Flanges are bolted to the sides of a rover's hollow beams by M6 screws that pass right through the tube. This piece goes round each screw, so that tightening it doesn't crush the tube.

- Tube: 30 mm wide where the screw crosses it, wall 3 mm, aluminium.
- Wall on the screw head's side: 11 mm hole.
- Wall on the flange's side: 6.6 mm hole.
- Screw: M6, head 10 mm across, tightened to 10 N·m, which pulls with about 8.3 kN.
- It is put in from outside after the beam is drilled, and can't be allowed to drop into the tube.
- Neighbouring screws are 26 mm apart.
- Vibration, dust, indoor use.
- 48 a year.

The screw's pull should go straight into the wall that lies on the flange. So the sleeve passes through the 11 mm hole and stands on the inside of the far wall, 30 − 3 = 27 mm from the near wall's outer face.

A shank of exactly that length leaves no gap under the head. In a tube 0.3 mm over its width, the head then lands on the near wall first, and the screw has to bend that wall in by 0.3 mm before the shank stands. So the shank is 27.5 mm long: its end lands first, and the head stays about 0.5 mm off the wall, or 0.2 mm in that wider tube.

It is turned from 6061-T6 bar, drilled and parted off. The shank is 10.5 mm across, an easy fit in its hole, with a 6.6 mm bore for the screw. Inside the broken edges, its end has 42 mm² to carry 8.3 kN, or 200 MPa, below the alloy's yield of about 276 MPa.

A head, 14 mm across and 3 mm thick, covers the 11 mm hole, keeps the sleeve from falling in and gives the screw's head a full seat. Edges are broken by only 0.2 mm, because larger chamfers would narrow the ring that presses on the tube's wall.

The part in FreeCAD (millimetres):

```python
"""Beam sleeve."""

import FreeCAD as App
import Part
from FreeCAD import Vector

CLEAR = {2.5: 2.9, 3: 3.4, 4: 4.5, 5: 5.5, 6: 6.6, 8: 9}
BEAM_W = 30
BEAM_WALL = 3
SLEEVE_D, SLEEVE_HEAD = 11, 3  # keeps the screws, at 10 N m, from crushing the tube
SLEEVE_GAP = 0.5  # under the head, so that the shank's end lands first in a wide tube too
SLEEVE_L = BEAM_W - BEAM_WALL + SLEEVE_GAP

start = -SLEEVE_HEAD
edge = 0.2
head_r = 14 / 2
shank_r = (SLEEVE_D - 0.5) / 2
bore_r = CLEAR[6] / 2

outside = [
    (head_r - edge, start),
    (head_r, start + edge),
    (head_r, -edge),
    (head_r - edge, 0),
    (shank_r, 0),
    (shank_r, SLEEVE_L - edge),
    (shank_r - edge, SLEEVE_L),
]
inside = [
    (bore_r + edge, start),
    (bore_r, start + edge),
    (bore_r, SLEEVE_L - edge),
    (bore_r + edge, SLEEVE_L),
]

points = [Vector(r, 0, z) for r, z in outside + inside[::-1]]
section = Part.Face(Part.makePolygon(points + points[:1]))

result = section.revolve(Vector(0, 0, 0), Vector(0, 0, 1), 360)
Part.show(result)
```
